A 5 mm cable bundle runs through the hollow shaft of a motor at up to 6,000 rpm and mustn't touch it. Design the lining between them. It turns slowly with the joint's output and also carries that angle to a sensor hub at the rear.

Sizes in mm, heights forward from the lining's rear end. The motor shaft has a 7.9 bore from 7.7 to 46.4. In front, the output flange has a 12 seat that starts at 46.3 and ends on a flat face at 48.5, with a 6 hole beyond; this face aims the lining. The hub at the rear has a 7.5 bore from 0 to 4, and its set screw presses with 75 N at 2. Only a small bearing's drag turns the hub. It must come off for service. Quantity: 2,000 a year.

The space between bundle and shaft decides this piece. A 6 mm bore matches the flange's hole and gives the bundle 0.5 mm all round. An outside of 7.485 mm fits the hub closely and leaves 0.2 mm to the spinning shaft. That makes a wall of 0.74 mm.

It is turned from thick drawn 6061-T6 tube, held on a centre because it is long and thin. The front end keeps a head of 11.98 mm by 1.6 mm, which is bonded in the flange. The head's front face does the aiming, so it is faced true to the tube in a collet: a slant there would swing the tube towards the shaft's rear end, 40.8 mm away. The head's rear face stays 0.5 mm clear of the shaft's end.

A milled flat, 2.5 mm long and 0.14 mm deep, takes the set screw. It fixes the hub's angle, and any burr stays below the round, so the hub still slides off.

The model, in CadQuery:

```python
"""Cable tube, z = 0 at its rear end. Names that end in _Z are heights above the joint's rear end, 9.5 mm further back."""

import cadquery as cq

BORE_D = 6.0  # clear way for the cables of later joints
EDGE, FINE_EDGE = 0.2, 0.1  # broken edges
LEAD_IN = 0.3  # chamfer on spigots, seats and shaft ends
REGISTER = 0.015  # play of the tube in the sensor hub, off its diameter
BEARING_BOND = 0.02  # play of the head bonded in the flange, off its diameter
MOUTH = 0.15  # chamfer of small holes
OUTPUT_RING_Z = 8.0
MAGNET_RING_T = 1.5
TUBE_END_Z = 58.0
TUBE_Z = OUTPUT_RING_Z + MAGNET_RING_T  # the tube sits in the hub's boss only, so that the hub's neck keeps its full wall
TUBE_L = TUBE_END_Z - TUBE_Z
TUBE_D, TUBE_SEAT_D, TUBE_HEAD_T = 7.5, 12.0, 1.6
TUBE_HEAD_D, TUBE_HEAD_AT = TUBE_SEAT_D - BEARING_BOND, TUBE_L - TUBE_HEAD_T
SLEEVE_BOSS_L = 4.0
SET_SCREW_Z = OUTPUT_RING_Z + MAGNET_RING_T + SLEEVE_BOSS_L / 2
TUBE_FLAT_X, TUBE_FLAT_L = 3.6, 2.5

tube = (
    cq.Workplane("XY")
    .circle((TUBE_D - REGISTER) / 2)
    .extrude(TUBE_HEAD_AT)
    .faces(">Z")
    .workplane()
    .circle(TUBE_HEAD_D / 2)
    .extrude(TUBE_HEAD_T)
    .faces("<Z")
    .edges()
    .chamfer(EDGE)
    .faces(">Z")
    .edges()
    .chamfer(LEAD_IN)
    .faces(">Z")
    .workplane()
    .hole(BORE_D)
    .faces("<Z")
    .edges(cq.selectors.RadiusNthSelector(0))
    .chamfer(MOUTH)
    .faces(">Z")
    .edges(cq.selectors.RadiusNthSelector(0))
    .chamfer(FINE_EDGE)
)

flat = cq.Workplane("XY", origin=(TUBE_FLAT_X, 0, SET_SCREW_Z - TUBE_Z)).box(
    1, TUBE_D, TUBE_FLAT_L, centered=(False, True, True)
)

result = tube.cut(flat)
```
